We need the coloured cover for the middle of an indoor toy quadcopter. It hides the electronics and gives the craft its face. Take the deck's top at the craft's centre as datum, z up, nose to -y.

- Deck: 1.4 mm screws come up at (0, -16.5) and (0, 26.5), tips at z 3; 1.8 mm locating holes at (±13, -12), deck 1 mm thick.
- Raised blocks on the deck, measured at their foot: at the nose, half width 5.39 at y -39.38 and 9.23 at y -20.94, sides leaning in 2°, top rising toward the tail at 5° from 1.4 high at y -39.6 to 2.75 at most; at the tail, ±4.55 wide, y 32.65 to 35.95, 1.3 high, sides leaning in 6°.
- Propeller discs: radius 22.2 about (±34.5, ±34.5).
- Aerial wire inside at z 2.5, x -5.8, y -10.7 to 9.6.
- Power button: 7.6 mm disc at (0, 16.1), neck 4 mm wide to y 21.5; its arm's eye sits round the rear screw's axis, top at z 3.2.
- Trim piece: 1.3 mm pegs at (0, -1.2), (±7.2, -8).

Height limit 12 mm. A thumb presses with 30 N at (0, -10). 200,000 a year.

A thumb's 30 N on a thin cover asks for a curved shell more than for thickness. I mould it in ABS with a 1.0 mm wall, about 1.7 mm beside the hood's sunk panel, 1.8 mm at the hood's front edge and up to 2.4 mm in the tail's tip over its block, crowned to 7.5 mm over the deck. The tip as drawn would sink on its visible side, so it must be cored from below to leave 1.0 mm before the mould is cut. The hood may sink a little too, which the first mouldings will show. A raised hood over the nose and a stepped flare on each side give it its look. The outline stays about 2 mm clear of the propeller discs, and the hollow leaves the aerial free.

Two bosses, 3 mm at the foot, stand on the deck and take the screws. They are cored up to the wall, which also limits sink marks on the visible side. Two 1.5 mm pegs locate the cover in the deck's holes. The lower edge is cut to step over the blocks at nose and tail with 0.1 mm of play at their sides.

The button's opening leaves a 0.55 mm slit round its disc. A rib across the rear boss ends at z 3.2, so the button's eye has something to stop on. The trim's holes are 1.42 mm for its 1.3 mm pegs.

The model, in CadQuery:

```python
"""Canopy. The deck's top, the brief's z 0, lies at z 30 here; x and y are the brief's."""

import math
import cadquery as cq

WALL = 1.0
DRAFT = 1.0
LEAN = math.tan(math.radians(DRAFT))
BLEND, FINE_BLEND = 0.4, 0.2  # rounded edges on the outside
DECK_Z = 30.0
NOTCH = (2.8, -33.9)
JAW_TIP = [(4.7, -39.6), (5.5, -39.5)]
RAIL_END = (9.4, -20.8)
RAIL_Z, RAIL_TOP, RAIL_SLOPE = 31.4, 32.75, 5.0  # the raised rails beside the hood: at the tips, under the canopy
STERN = [(0, 32.6), (4.6, 32.6), (4.6, 36.0), (0, 36.0)]
STERN_Z = 31.3
DOME = [(-36, 31.4, 18), (-24, 34.8, 21), (-12, 36.9, 29), (0, 37.5, 29), (12, 37.4, 32), (24, 35.7, 28), (36, 32.9, 24)]
BACK = [(-6, 36.2, 26), (4, 36.6, 26), (14, 36.1, 25), (24, 34.6, 18), (36, 31.4, 13)]
PANEL = [(-26, 35.6, 40), (-18, 36.5, 40), (-10, 37.3, 40), (-2, 37.7, 40)]
HOOD_ROWS = [(-36, 32.3, 31.4, 27.0), (-28, 34.7, 33.9, 30.2), (-20, 36.5, 35.9, 32.9), (-12, 37.9, 37.3, 34.6), (-2, 38.2, 37.9, 35.6)]  # y, heights at HOOD_X
HOOD_X = (0, 4.5, 14.0)
CANOPY_WALL = 1.0
CHEEK, CHEEK_BEVEL_W, CHEEK_BEVEL_H = [(12.1, -24.8), (15.6, -19.3), (18.0, -14.2), (17.8, -9.4), (15.6, -4.8), (13.9, -1.4)], 1.3, 0.5
FRONT = [(0, -21.0), (9.0, -21.0), (10.2, -23.7), CHEEK, (9.5, 1.0), (4.8, 4.0), (4.0, 11.4),
         [(4.1, 11.5), (6.0, 14.4), (6.0, 17.8), (3.7, 21.0)], (4.3, 34.7), (0, 35.4)]
REAR = [(0, -4.0), (13.0, -4.0), (13.0, 3.0), [(17.0, 12.5), (14.1, 18.8), (10.6, 24.6), (6.4, 29.2)], (0, 30.0)]
HOOD = [[(0, -33.7), (1.8, -33.5), (3.3, -33.1), (4.2, -32.2)], (10.9, -15.6), (8.3, -12.8), (4.9, -9.8), (1.8, -6.5), (0, -5.2)]
HOOD_PANEL = [(0, -23.0), (0.9, -23.0), (4.7, -8.0), (4.7, -4.0), (0, -4.0)]
FLARE = [(6.2, -0.6), (11.6, -8.2), (14.2, -6.8), [(14.2, -1.2), (16.4, 3.3), (19.6, 7.4), (23.4, 11.4)], (23.0, 12.0), (8.2, 15.0)]
FLARE_Y = (-10, -2, 5, 10, 16)
FLARE_ROWS = [(4, 37.4, 38.0, 38.2, 37.7, 34.5), (9, 36.1, 37.4, 37.9, 37.3, 33.4), (14, 33.3, 35.7, 36.7, 35.9, 31.5), (19, 30.0, 33.7, 35.1, 33.8, 29.2), (25, 26.8, 30.0, 31.6, 30.4, 26.0)]  # x, heights at FLARE_Y
FRONT_ROOM = [(0, -30.0), (3.6, -30.0), (7.9, -19.9), (10.0, -19.9), [(12.0, -22.0), (14.4, -18.4), (16.4, -13.9), (16.2, -9.8), (14.3, -5.5), (13.0, -2.2)], (9.0, 0.1), (3.8, 3.4), (3.0, 11.7),
              [(3.1, 11.9), (5.0, 14.6), (5.0, 17.6), (2.9, 20.6)], (3.1, 31.3), (0, 31.3)]
HOOD_ROOM, HOOD_RISE = [(0, -29.0), (3.4, -29.0), (8.4, -16.4), (7.0, -15.0), (0, -18.5)], 0.45
FLARE_ROOM = [(7.4, -0.3), (11.9, -6.6), (13.0, -6.1), [(13.0, -1.0), (15.3, 3.9), (17.7, 7.1), (20.6, 10.6)], (9.2, 13.5)]
BUTTON_Y = 16.1
BUTTON_R = 3.8
SLIT_W = 0.55
NECK_W = 4.0
NECK_Y = 21.5
SPRING_Z, SPRING_T, EYE_R = 32.0, 1.2, 2.8  # the button's springy arm, whose eye sits on the canopy's rear boss
CREST_PEGS, PEG_D = [(0, -1.2), (7.2, -8.0), (-7.2, -8.0)], 1.3
CANOPY_PEGS, CANOPY_PEG_D = [(13.0, -12.0), (-13.0, -12.0)], 1.5
PILOT_D = 1.1
BOSS_D = 3.0
CANOPY_SCREWS = [(0, -16.5), (0, 26.5)]


def plan(outline, z=0.0, inset=0.0):
    """A wire at height z from an anticlockwise outline, moved in by inset. One that starts and ends on x = 0 is mirrored."""
    runs = [item if isinstance(item, list) else [item] for item in outline]
    if runs[0][0][0] == 0 and runs[-1][-1][0] == 0:
        runs += [[(-x, y) for x, y in reversed(run)] for run in reversed(runs)]
    corners = []
    for point in (p for run in runs for p in run):
        if point not in corners:
            corners.append(point)
    moved = {}
    for before, here, after in zip(corners[-1:] + corners[:-1], corners, corners[1:] + corners[:1]):
        a = (cq.Vector(*here, 0) - cq.Vector(*before, 0)).normalized()
        b = (cq.Vector(*after, 0) - cq.Vector(*here, 0)).normalized()
        moved[here] = cq.Vector(*here, z) + cq.Vector(-a.y - b.y, a.x + b.x, 0) * (inset / (1 + a.dot(b)))
    edges = []
    for run, following in zip(runs, runs[1:] + runs[:1]):
        if len(run) > 1:
            edges.append(cq.Edge.makeSpline([moved[p] for p in run], parameters=list(range(len(run)))))
        if run[-1] != following[0]:
            edges.append(cq.Edge.makeLine(moved[run[-1]], moved[following[0]]))
    return cq.Wire.assembleEdges(edges)


def prism(outline, z0, z1, inset=0.0, lean=LEAN):
    """An outline drawn up from z0 to z1 with draft."""
    ends = [plan(outline, z0, inset), plan(outline, z1, inset + lean * abs(z1 - z0))]
    return cq.Workplane(obj=cq.Solid.makeLoft(ends, True)).clean()


def below_rails(drop=0.0):
    """The sloping top of the rails beside the hood."""
    slope = math.radians(RAIL_SLOPE)
    return cq.Plane((0, JAW_TIP[0][1], RAIL_Z - drop), (1, 0, 0), (0, -math.sin(slope), math.cos(slope)))


def rails(play=0.0):
    wedge = prism([(0, NOTCH[1]), NOTCH, *JAW_TIP, RAIL_END, (0, RAIL_END[1])], DECK_Z - 0.5, RAIL_TOP + play / 5, 0.12 - play, 2 * LEAN)
    return wedge.cut(cq.Workplane(below_rails(-play / 5)).rect(100, 100).extrude(20))


def stern(play=0.0):
    return prism(STERN, DECK_Z - 0.5, STERN_Z + play / 5, -play, 6 * LEAN)


def turned(*profile):
    return cq.Workplane("XZ").polyline(profile).close().revolve(360, (0, 0, 0), (0, 1, 0))


def under(rows, lift=0.0, half=26.0):
    """All that lies under a crowned surface."""
    sections = []
    for y, crown, radius in rows:
        drop = half**2 / (2 * radius)
        sections.append(
            cq.Workplane("XZ", origin=(0, y, 0))
            .bezier([(-half, crown + lift - drop), (0, crown + lift + drop), (half, crown + lift - drop)])
            .lineTo(half, 0)
            .lineTo(-half, 0)
            .close()
            .val()
        )
    return cq.Workplane(obj=cq.Solid.makeLoft(sections))


def raised(outline, top, inset=0.0, z0=DECK_Z, lean=2 * LEAN, blend=0.0):
    """An outline drawn up until it meets a top surface, where its edge may be rounded."""
    block = prism(outline, z0, DECK_Z + 10, inset, lean).intersect(top)
    if blend:
        crown = max(block.faces().vals(), key=lambda face: face.normalAt().z)
        block = block.newObject([crown]).edges().fillet(blend)
    return block


def under_flare(lift=0.0):
    sections = []
    for x, *heights in FLARE_ROWS:
        sections.append(
            cq.Workplane("YZ", origin=(x, 0, 0))
            .spline([(y, z + lift) for y, z in zip(FLARE_Y, heights)])
            .lineTo(FLARE_Y[-1], 0)
            .lineTo(FLARE_Y[0], 0)
            .close()
            .val()
        )
    return cq.Workplane(obj=cq.Solid.makeLoft(sections))


def under_hood():
    sections = []
    for y, *heights in HOOD_ROWS:
        ridge = list(zip(HOOD_X, heights))
        points = [(HOOD_X[-1], 0), *reversed(ridge), *[(-x, z) for x, z in ridge[1:]], (-HOOD_X[-1], 0)]
        sections.append(cq.Workplane("XZ", origin=(0, y, 0)).polyline(points).close().val())
    return cq.Workplane(obj=cq.Solid.makeLoft(sections))


def dome_height(x, y):
    plumb = cq.Edge.makeLine(cq.Vector(x, y, 10), cq.Vector(x, y, 50))
    return max(vertex.Z for vertex in plumb.intersect(under(DOME).val()).Vertices())


def cheek_bevel():
    """What the bevel takes off the left cheek's curved edge, from its tip to the flare."""
    edge = cq.Edge.makeSpline([cq.Vector(x, y, 0) for x, y in CHEEK])
    sections = []
    for share in (n / 7 for n in range(8)):
        along = edge.tangentAt(share)
        at, out = edge.positionAt(share) - along * (1.0 if share == 0 else 0.0), along.cross(cq.Vector(0, 0, 1))
        inside = at - out * CHEEK_BEVEL_W
        high, low = dome_height(inside.x, inside.y), max(dome_height(at.x, at.y) - CHEEK_BEVEL_H, DECK_Z + 0.4)
        fall = (high - low) / CHEEK_BEVEL_W
        sections.append(
            cq.Workplane(cq.Plane(at, out, along * -1.0))
            .polyline([(-CHEEK_BEVEL_W - 0.5, high + fall / 2), (0.3, low - 0.3 * fall), (0.3, high + 1), (-CHEEK_BEVEL_W - 0.5, high + 1)])
            .close()
            .val()
        )
    return cq.Workplane(obj=cq.Solid.makeLoft(sections))


def canopy_room():
    """The canopy's hollow.."""
    lift, z0 = -CANOPY_WALL, DECK_Z - 3
    flare = raised(FLARE_ROOM, under_flare(lift - 0.15), -0.1, z0)
    return (
        raised(FRONT_ROOM, under([(y, crown, radius - CANOPY_WALL) for y, crown, radius in DOME], lift), -0.1, z0)
        .union(raised(REAR, under(BACK, lift - 0.1), WALL, z0))
        .union(raised(HOOD_ROOM, under(DOME, lift + HOOD_RISE), 0.0, z0))
        .union(flare.mirror("YZ", union=True))
    )


def keyhole(gap=0.0, end_gap=0.0):
    start = cq.Workplane("XY", origin=(0, BUTTON_Y, DECK_Z + 4.5))
    neck = start.box(NECK_W + 2 * gap, NECK_Y - BUTTON_Y + end_gap, 4, centered=(True, False, False))
    return start.circle(BUTTON_R + gap).extrude(4).union(neck)


flare, bevel = raised(FLARE, under_flare(), blend=FINE_BLEND), cheek_bevel()

# the sunk panel
panel = prism(HOOD_PANEL, DECK_Z + 4, DECK_Z + 10, lean=-2 * LEAN).cut(under(PANEL))
hood = raised(HOOD, under_hood()).cut(panel)

# screw bosses, locating pegs and a rib for the button's eye to stop on
boss = turned((0, 0), (BOSS_D / 2, 0), (BOSS_D / 2 + 8 * LEAN, 8), (0, 8))
peg = turned((0, 0), (CANOPY_PEG_D / 2 - 0.3, 0), (CANOPY_PEG_D / 2, 0.3), (CANOPY_PEG_D / 2, 1.5), (CANOPY_PEG_D / 2 + 0.1, 7), (0, 7))
fittings = cq.Workplane("XY", origin=(*CANOPY_SCREWS[1], SPRING_Z + SPRING_T)).box(2 * EYE_R + 1.6, WALL, 3, centered=(True, True, False))
for x, y in CANOPY_SCREWS:
    fittings = fittings.union(boss.translate((x, y, DECK_Z)))
for x, y in CANOPY_PEGS:
    fittings = fittings.union(peg.translate((x, y, DECK_Z - WALL - 0.3)))
fittings = fittings.intersect(under(DOME, -CANOPY_WALL + 0.2))

canopy = (
    raised(FRONT, under(DOME), blend=BLEND)
    .cut(bevel.mirror("YZ", union=True))
    .union(raised(REAR, under(BACK), blend=BLEND))
    .union(flare.mirror("YZ", union=True))
    .union(hood)
    .cut(canopy_room())
    .cut(rails(0.1))
    .cut(stern(0.1))
    .union(fittings)
    .cut(keyhole(SLIT_W, 0.15))
)
for x, y in CANOPY_SCREWS:  # the bosses are cored up to the wall
    core = cq.Workplane("XY", origin=(x, y, DECK_Z)).circle(PILOT_D / 2).extrude(dome_height(x, y) - CANOPY_WALL - DECK_Z)
    canopy = canopy.cut(core)
canopy = canopy.cut(cq.Workplane("XY", origin=(0, 0, DECK_Z + 3)).pushPoints(CREST_PEGS).circle(PEG_D / 2 + 0.06).extrude(6))

result = canopy
```
